The charging port and power switch of a desk planter share one pocket, which needs a cover against drips. Datum: centre of the pocket's back wall, x to the right when looking at the port from outside; mm.

- Pocket 31.4 x 9.2, corners 1.3. The supplied outer skin is 7.7 out at the middle and about 5.5 at the ends.
- The back wall is 1.2 thick. Two 2.4 holes at x 1.6 and 13.8, 1 above centre, are free for fixing.
- USB socket hole, 9.4 x 3.7, at x −8.6. A plug body of 12.35 x 6.5 must go in with the cover still attached.
- Switch plunger at x 7.6, 1.85 behind the wall's face, seen through a 3.8 hole. It moves 0.25 at 1.6 N and must work with the cover shut.
- Opened by fingernail, thousands of times.
- One per planter, 50,000 a year.

One silicone moulding can be cover, hinge and button at once. It is 31 x 8.8 mm, 0.2 mm clear of the pocket all round, and 1.8 mm thick from front to back. The skin leans about 38° there, so square to it the sheet is only about 1.4 mm.

Two barbed stems, 2.4 mm thick with 3.6 mm barbs, snap through the wall and hold the right half. Blocks at their roots bear on the wall. The left half peels back on the free 2.7 mm between block and stopper. Opened by 140°, that strip stretches about 80% at its surface, reckoned on the full 1.8 mm; its life is to be tested.

The stopper, 11.4 x 8.6 mm, covers the socket hole. Two beads on it press 0.2 mm into the pocket's roof and floor and hold it shut. A pull tab stands about 3.4 mm proud for the fingernail.

Over the switch the sheet is thinned to 1.25 mm from front to back, about 1.0 mm square to the skin, and marked with a ring. A pin behind it stops 0.3 mm short of the plunger, so the closed flap never holds the switch down.

The part in CadQuery (millimetres):

```python
"""Port flap, in the planter's frame: the centre of the pocket's back wall is at (0, -38.6, 12.4), -y points out of the port and z up."""

import math
import cadquery as cq

PORT_W = 31.4
PORT_H = 9.2
PORT_Z = 12.4
PORT_BACK = -38.6
PORT_WALL = 1.2
BUTTON_X = 7.6
BUTTON_D = 2.8
BUTTON_GAP = 0.3
BUTTON_TIP = -36.75
RING_D = 5.4
BUTTON_ARM = 4.4
BUTTON_WEB = 1.25
STEMS, STEM_Z, STEM_D, BARB_D = (1.6, 13.8), PORT_Z + 1, 2.4, 3.6
FLAP = ((21, -42.4, -0.77, 0.03), (15, -44.3, -0.77, 0.03), (9, -45.7, -0.77, 0.03), (3, -46.3, -0.76, 0.03))
FLAP_T = 1.8
FLAP_PLAY = 0.2
STOPPER_X, STOPPER_W, STOPPER_H, BEAD_R, BEAD_L, BEAD_Y, BEAD_GRIP = -8.2, 11.4, 8.6, 0.6, 8, -39.5, 0.2
PULL_X, PULL_Y, PULL_W, PULL_H, PULL_TURN = -10.9, -48.8, 8.4, 4, -4


def slope(degrees):
    return math.tan(math.radians(degrees))


def flap_sheet(front, back):
    """What lies between two depths behind the flap's outer face."""
    sections = []
    for x, mid, lean, bow in (*FLAP, *[(-x, *row) for x, *row in reversed(FLAP)]):
        near, far = [
            [(mid + depth + lean * dz + bow * dz * dz, PORT_Z + dz) for dz in (-10, -5, 0, 5, 10)]
            for depth in (front, back)
        ]
        section = (
            cq.Workplane("YZ", origin=(x, 0, 0))
            .spline(near)
            .lineTo(*far[-1])
            .spline(far[-2::-1], includeCurrent=True)
            .close()
        )
        sections.append(section.val())
    return cq.Workplane(obj=cq.Solid.makeLoft(sections))


bead_z = PORT_H / 2 + BEAD_GRIP - BEAD_R
beads = (
    cq.Workplane("YZ", origin=(STOPPER_X - BEAD_L / 2, BEAD_Y, PORT_Z))
    .pushPoints([(0, -bead_z), (0, bead_z)])
    .circle(BEAD_R)
    .extrude(BEAD_L)
)
stopper = (
    cq.Workplane("XZ", origin=(STOPPER_X, PORT_BACK, PORT_Z))
    .rect(STOPPER_W, STOPPER_H)
    .extrude(14)
    .edges("|Y")
    .fillet(1)
    .union(beads)
)

button = cq.Solid.makeCone(
    BUTTON_D / 2,
    BUTTON_D / 2 + 14 * slope(5),
    14,
    cq.Vector(BUTTON_X, BUTTON_TIP - BUTTON_GAP, PORT_Z),
    cq.Vector(0, -1, 0),
)
back = (
    cq.Workplane("XZ", origin=(0, PORT_BACK, PORT_Z + 0.4))
    .pushPoints([(stem, 0) for stem in STEMS])
    .rect(2.8, PORT_H - 2)  # two blocks bear on the pocket's wall; the button springs between them
    .extrude(14)
    .edges("|Y")
    .fillet(0.6)
    .union(stopper)
    .union(cq.Workplane(obj=button))
    .cut(flap_sheet(-20, FLAP_T / 2))
)
neck = PORT_BACK + PORT_WALL + 0.1
for stem in STEMS:
    back = back.union(
        cq.Workplane("XY", origin=(stem, 0, STEM_Z))
        .polyline([
            (0, PORT_BACK - 1),
            (STEM_D / 2, PORT_BACK - 1),
            (STEM_D / 2, neck),
            (BARB_D / 2, neck),
            (BARB_D / 2, neck + 0.4),
            (0.8, neck + 2.2),
            (0, neck + 2.2),
        ])
        .close()
        .revolve(360, (0, 0, 0), (0, 1, 0))
    )

thinned = (
    cq.Workplane("XY", origin=(BUTTON_X, PORT_BACK, PORT_Z))
    .box(2 * BUTTON_ARM, 30, 2 * PORT_H)
    .cut(flap_sheet(-20, BUTTON_WEB))
)

pull = (
    cq.Workplane("XY")
    .box(PULL_W, 7, PULL_H, centered=(True, False, True))
    .edges()
    .fillet(0.7)
    .rotate((0, 0, 0), (0, 0, 1), PULL_TURN)
    .translate((PULL_X, PULL_Y, PORT_Z))
    .cut(flap_sheet(FLAP_T / 2, 20))
)

ring_mark = (
    cq.Workplane("XZ", origin=(BUTTON_X, PORT_BACK, PORT_Z - 0.4))
    .ellipse(RING_D / 2, RING_D / 2 - 0.3)
    .ellipse(RING_D / 2 - 0.6, RING_D / 2 - 0.8)
    .extrude(14)
    .cut(flap_sheet(0.35, 20))
)

flap = (
    cq.Workplane("XZ", origin=(0, -30, PORT_Z))
    .rect(PORT_W - 2 * FLAP_PLAY, PORT_H - 2 * FLAP_PLAY)
    .extrude(30)
    .edges("|Y")
    .fillet(1.2)
    .intersect(flap_sheet(0, FLAP_T))
    .cut(thinned)
    .union(back)
    .union(pull)
    .cut(ring_mark)
)

result = flap
```
